- Carries the gripper of a palletizing robot on the output of its wrist reducer.
- Datum: the tool's face, z upward, millimetres; angles from the tool's locating pin.
- Tool side: ISO 9409-1-125-11-M10, with outside 160, recess 80 H7, eleven M10 on a 125 circle every 30°, and a 10 H7 pin in the free place.
- Reducer side: output face at z = 22, 120 across. Six M10 threads on a 100 circle, at 45°, 75°, 165°, 195°, 285° and 315°.
- The reducer's fixed case begins at z = 28 and is 160 across. This part turns beneath it.
- A 6 mm gauge pin passes through into the case at zero, on a 146 circle at 11.25°, anticlockwise as seen from below.
- Load: 110 kg, doubled in motion; 600 N m peak torque.
- Sawdust and damp. Make 300 a year.

The standard fixes the lower face, so the work lies in joining it to the reducer within 28 mm of height. I turn the flange from C45. Its threads take tools off and on for years, and steel wears better there than aluminium.

It is 26 mm thick at the rim. A 120 mm recess, 4 mm deep, centres it on the reducer's output and leaves a 2 mm gap to the fixed case. The tool recess goes 8 mm deep from below, so the middle stays solid and 14 mm thick.

The reducer's screws go in from the tool side, with heads sunk 13 mm, below the face. That leaves 9 mm of steel under each head. Set midway between the tool threads by angle, the head seats keep over 5 mm of wall to them. Six screws at about 27 kN each hold 6 × 27,000 × 0.15 × 0.05 = 1,215 N m by friction, twice the peak. A reamed hole takes the gauge pin, and a dot on the rim marks zero.

Bare C45 rusts in damp, and rust would seize the tool's screws and pin. So the flange is degreased and bolted to the reducer dry, for the friction; then its open faces, threads and reamed holes get a film of preservative oil, renewed at each tool change. Sawdust soaks it up, so the rim and the gauge pin's hole, which stay open under a tool, are oiled at each service too.

CAD program (CadQuery, mm):

```python
"""Tool flange. ISO 9409-1-125-11-M10; its face is z = 0.

It is bolted to the reducer dry; what stays open then gets a film of preservative oil.
"""

import math
import cadquery as cq

LEAD_IN = 0.6
PITCH = 1.5
CLEARANCE = 11
ZERO_PIN_WRIST_D, ZERO_PIN_WRIST = 6, (146, 11.25)  # a gauge pin passes two reamed holes only while its axis stands at zero
TURN_OUTPUT, TURN_CIRCLE = 120, 100
TURN_ANGLES = [post + side for post in (60, 180, 300) for side in (-15, 15)]
TOOL_D, TOOL_CIRCLE, TOOL_RECESS, TOOL_THICK, TOOL_PILOT, TOOL_PIN = 160, 125, 80, 26, 4, 10  # ISO 9409-1-125-11-M10

UNDER = cq.Plane(origin=(0, 0, 0), xDir=(1, 0, 0), normal=(0, 0, -1))


def drill_shape(d, depth):
    """A drill with its point, from z = 0 down."""
    tip = d / 2 * math.tan(math.radians(20))
    return (
        cq.Workplane("XZ")
        .polyline([(0, -depth - tip), (d / 2, -depth), (d / 2, 0), (0, 0)])
        .close()
        .revolve(360, (0, 0, 0), (0, 1, 0))
        .val()
    )


# round body with the tool recess below and the reducer pilot above
part = (
    cq.Workplane("XY")
    .circle(TOOL_D / 2)
    .extrude(TOOL_THICK)
    .faces("<Z")
    .workplane(origin=(0, 0, 0))
    .circle(TOOL_RECESS / 2)
    .cutBlind(-8)
    .faces(">Z")
    .workplane(origin=(0, 0, TOOL_THICK))
    .circle(TURN_OUTPUT / 2)
    .cutBlind(-TOOL_PILOT)
    .faces("<Z or >Z")
    .edges()
    .chamfer(LEAD_IN)
)

# tool screws: a thread, drawn at its major diameter; a blind one is drilled three pitches deeper
tool_screws = cq.Workplane(UNDER).polarArray(TOOL_CIRCLE / 2, 30, 300, 11)
part = part.cut(tool_screws.eachpoint(drill_shape(10 - PITCH, 16 + 3 * PITCH), True))
part = (
    part.faces("<Z")
    .workplane(origin=(0, 0, 0))
    .polarArray(TOOL_CIRCLE / 2, 30, 300, 11)
    .hole(10, 16)
)

# pin hole
pin_hole = cq.Workplane(UNDER).pushPoints([(TOOL_CIRCLE / 2, 0)])
part = part.cut(pin_hole.eachpoint(drill_shape(TOOL_PIN, 12), True))

# reducer screws and their heads
screws = [
    (TURN_CIRCLE / 2 * math.cos(math.radians(a)), TURN_CIRCLE / 2 * math.sin(math.radians(a)))
    for a in TURN_ANGLES
]
part = (
    part.faces("<Z")
    .workplane(origin=(0, 0, 0))
    .pushPoints(screws)
    .cboreHole(CLEARANCE, 17, 13)
)

# zero pin hole
circle, angle = ZERO_PIN_WRIST
part = (
    part.faces("<Z")
    .workplane(origin=(0, 0, 0))
    .polarArray(circle / 2, angle, 360, 1)
    .hole(ZERO_PIN_WRIST_D)
)

# one of the two dots that line up when the wrist is at zero
zero_mark = cq.Workplane("YZ", origin=(TOOL_D / 2 + 1, 0, TOOL_THICK - 6)).pushPoints([(0, 0)])
part = part.cut(zero_mark.eachpoint(drill_shape(3, 3), True))

result = part
```
